Two hollow brackets hold the ends of a control grip, and each has an open pocket with a microswitch and thin wires. Design the lid; the same one should fit both.

- The bracket's open face is flat, 34 mm wide and 85 mm long from the post. The pocket's side walls are only 1.5 mm thick.
- The post is a 25 mm square tube. Its open end lies flush with the bracket's face, directly behind it, and should be closed too.
- Threads: M3 at 7 mm from the post on the centre line, and at 79 mm from the post, 9 mm to one side.
- The lid gets knocks and sweat, and hands brush past it. It must come off for service.
- Two are needed a year.

Both openings lie in one plane, so a single flat sheet closes them: 34 mm wide and 85 + 25 = 110 mm long. It reaches over the bracket and on across the end of the post, which saves a separate plug.

The sheet is 5052-H32 aluminium, 2 mm thick. It resists sweat without a coating. It has to be stiff on its own, because the pocket's thin side walls have no room for screws and it is held by two screws only.

The two M3 screws pass through 3.4 mm holes. As one sits off the centre line, the lid fits one way round on each face and is not symmetrical, but both brackets have the same pattern and take the same piece.

For two a year it is laser-cut without tools. The corners are rounded to 3 mm and the edges tumbled, since hands pass close by.

The model, in OpenSCAD:

```openscad
// Arm cover.

$fn = 96;

SHEET = 2;
POST = 25;
ARM_W = 34;
ARM_L = 85;
COVER_SCREWS = [[0, 7], [9, 79]];
CLEAR = 3.4;
eps = 0.01;

module drill(mouths, d, depth) {
    for (at = mouths)
        translate([at[0], at[1], -eps])
            cylinder(d = d, h = depth + 2 * eps);
}

module rounded(x0, x1, y0, y1, r) {
    translate([x0 + r, y0 + r])
        offset(r = r)
            square([x1 - x0 - 2 * r, y1 - y0 - 2 * r]);
}

difference() {
    linear_extrude(height = SHEET)
        rounded(-ARM_W / 2, ARM_W / 2, -POST, ARM_L, 3);
    drill(COVER_SCREWS, CLEAR, SHEET);
}
```
